- Under the nose of a tractor's bonnet, a latch grips a U-shaped striker. This part ties the striker to the bonnet's skin.
- The skin there is a flat panel of 2 mm steel, about 175 mm from its free lower edge to the next bend. The striker's centre is 50 mm above that edge, where the panel is about 870 mm wide between its side bends.
- The striker is 10 mm steel rod. Its two legs stand 72 mm apart, side by side across the tractor, square to the skin. Its bar is 60 mm from the skin.
- The latch is rated at 5 kN, pulling away from the skin but 24° off square, toward the panel's lower edge; design for that.
- The bonnet is slammed shut many times a week and is painted after welding.
- Needed: 150 a year.

Welded straight to 2 mm sheet, two 10 mm legs would pull on two small spots and dent the panel. A tube between them carries the force across the panel to its side bends.

It is 50 × 30 mm with a 4 mm wall, in S355, which welds easily to rod and skin, and lies flat on the panel. The latch stands 130 mm to the left of the panel's middle, so the tube reaches 304 mm to the left of the striker's centre and 564 mm to the right. The panel widens upward, so both ends are cut 19° off square, along the side bends and about 2 mm short of them. The 50 mm width keeps it 25 mm clear of the panel's lower edge, and the latch's hook passes 7 mm from it.

Two 10.2 mm holes, each through both walls, take the legs, which hold the striker square while it is welded round each leg. Of the 5 kN, 5 × cos 24° = 4.6 kN runs along the legs, 2.3 kN in each. Even a weld only 2 mm deep round it, π × 10 × 2 = 63 mm², sees just 36 MPa from that. But 5 × sin 24° = 2.0 kN pushes across the legs. On a flat plate 6 mm thick it would act 54 mm up and bend each with 55 N·m, which is 560 MPa in a 10 mm rod: S235 yields at 235. The tube itself is welded to the skin first: in short runs along both sides, which warp the panel less, and right across each end, onto the next panel too. The ends stay open, so water and hot air get out when the bonnet is painted. A tube laser cuts the ends and the holes together.

A flat plate of 140 × 40 mm wouldn't hold 5 kN: besides the legs, the panel would give way. In 2 mm S235 a fold takes 235 × 2² / 4 = 235 N·mm per mm. The folds would run round 280 mm of plate and free edge, 105 mm from the next bend, so they would yield at about 2 × 235 × (π + 280 / 105) = 2700 N, against 4.6 kN.

So the tube runs from one side bend to the other. At most 4.6 kN × 870 mm / 4 = 1000 N·m bends it, under 300 MPa with its holes. Its left end takes most of the pull, 4.6 × 564 / 868 = 3.0 kN, which is 30 MPa in 50 mm of weld 2 mm deep. The striker must be S355 too, and its designer is asked for that. Its legs stand only 30 mm out of the tube, so the 2.0 kN bends each with 30 N·m. The 4.6 kN pulls at the middle of the bar and bends bar and legs in the plane of the U as well, with at most 4.6 kN × 72 mm / 8 = 41 N·m. Together that is √(30² + 41²) = 51 N·m in a leg: the rod yields at its surface, but folds only at 355 × 10³ / 6 = 59 N·m. 
The tube weighs 3.7 kg, 3.5 kg more than the plate would. With the bonnet open, that is 34 N at 1.15 m from the hinge, or 39 N·m more to hold up. The bonnet's two gas springs push 379 mm from the hinge there, so their designer is asked for 450 N each instead of 400 N: 2 × 50 N × 0.379 m = 38 N·m. Lifting the shut bonnet by its front edge then takes up to 19 N more.

CAD program (build123d, mm):

```python
"""Striker plate: a tube across the bonnet's front panel. x runs down the panel, y to the right, z in from the skin."""

from build123d import *

CUT = Mode.SUBTRACT
TUBE_W, TUBE_H, TUBE_T = 50, 30, 4  # S355, flat on the skin
TUBE_ENDS, BEND_LEAN = (-304, 564), (60, 175)  # from the striker's middle, 2 short of the side bends; how far each bend leans out over the panel's height
GRAB_HANDLE, BONNET_HANDLE, STRIKER = (([(0, -y, 0), (0, -y, h), (0, y, h), (0, y, 0)], d, 25) for y, h, d in ((90, 55, 12), (75, 50, 10), (36, 60, 10)))  # centre line, rod, bend radius


def pegs(seats, d, z0, z1, mode=Mode.ADD):
    with Locations(*[seat * Pos(0, 0, (z0 + z1) / 2) for seat in seats]):
        Cylinder(d / 2, abs(z1 - z0), mode=mode)


with BuildPart() as part:
    with BuildSketch(Plane.XZ):
        with Locations((0, TUBE_H / 2)):
            RectangleRounded(TUBE_W, TUBE_H, 1.5 * TUBE_T)
            RectangleRounded(TUBE_W - 2 * TUBE_T, TUBE_H - 2 * TUBE_T, 0.5 * TUBE_T, mode=CUT)
    extrude(amount=600, both=True)
    for y, s in zip(TUBE_ENDS, (1, -1)):  # cut along the side bends
        split(bisect_by=Plane((0, y, 0), z_dir=(-BEND_LEAN[0], s * BEND_LEAN[1], 0)))
    pegs([Pos(STRIKER[0][k]) for k in (0, -1)], STRIKER[1] + 0.2, 0, TUBE_H, CUT)  # through both walls

result = part.part
```
